Design the small star wheel that a rider rolls along the horse's side from the back of a spur. It must press clearly but never scratch or cut.

- It turns on a fixed steel pin, 4.76 mm in diameter, between two cheeks 3.7 mm apart.
- The cheeks are round, 5.5 mm in radius about the pin; the points must stand well clear of them.
- The slot between the cheeks has a half-round end, 17 mm from the pin's axis at its deepest.
- It turns freely all round, either way, in dust and with little oil.
- In side view, point tips are rounded to at least 1 mm radius; no edge is sharp.
- A 150 N sideways knock on one point must not bend it.
- 4,000 a year, in batches.

The slot allows a radius of about 16 mm. I take 15 mm, which leaves 2 mm on the slot's centre line and puts the points 9.5 mm beyond the cheeks.

Ten points make it roll evenly, since the centre drops only 0.6 mm between one point and the next. The tips are rounded to 1.2 mm and all outline edges to 0.5 mm.

It is 3 mm brass sheet, C260, with 0.7 mm of side play in the slot. The bore is 5 mm, 0.24 mm over the pin, so a little dust doesn't stop it. Brass also runs well on a steel pin. At the foot of a point, about 4.3 mm wide, the knock gives 150 N × 8 mm / 6.2 mm³, about 190 MPa, so the sheet must be half hard.

Laser cutting needs no die for these batches. Tumbling blunts the edges before nickel plating. The bore is reamed last, so that brass and not nickel runs on the pin, and its edges are then broken with a countersink.

The model, in FreeCAD:

```python
"""Rowel."""

import math

import FreeCAD as App
import Part
from FreeCAD import Vector

ROWEL_D, VALLEY_D, ROWEL_T, POINTS = 30, 14, 3, 10
ROWEL_BORE = 5
POINT = [(ROWEL_D / 2, -0.14), (ROWEL_D / 2, 0.14), (VALLEY_D / 2, 0.5)]  # corners, as (radius, share of the pitch)
POINT_R, VALLEY_R, BLUNT_R = 1.2, 0.4, 0.5


def upright_edges(shape):
    return [e for e in shape.Edges if abs(e.CenterOfMass.z) < 0.01]


def rowel_blank():
    corners = [
        Vector(
            r * math.cos(2 * math.pi * (i + share) / POINTS),
            r * math.sin(2 * math.pi * (i + share) / POINTS),
            -ROWEL_T / 2,
        )
        for i in range(POINTS)
        for r, share in POINT
    ]
    blank = Part.Face(Part.makePolygon(corners + corners[:1])).extrude(Vector(0, 0, ROWEL_T))
    tips = [
        e for e in upright_edges(blank)
        if math.hypot(e.CenterOfMass.x, e.CenterOfMass.y) > ROWEL_D / 2 - 0.1
    ]
    blank = blank.makeFillet(POINT_R, tips)
    valleys = [
        e for e in upright_edges(blank)
        if math.hypot(e.CenterOfMass.x, e.CenterOfMass.y) < VALLEY_D / 2 + 0.1
    ]
    return blank.makeFillet(VALLEY_R, valleys)


rowel = rowel_blank()
rims = [e for e in rowel.Edges if abs(e.CenterOfMass.z) > ROWEL_T / 2 - 0.01]
rowel = rowel.makeFillet(BLUNT_R, rims)
rowel = rowel.cut(Part.makeCylinder(ROWEL_BORE / 2, 2 * ROWEL_T, Vector(0, 0, -ROWEL_T)))

result = rowel
Part.show(result)
```
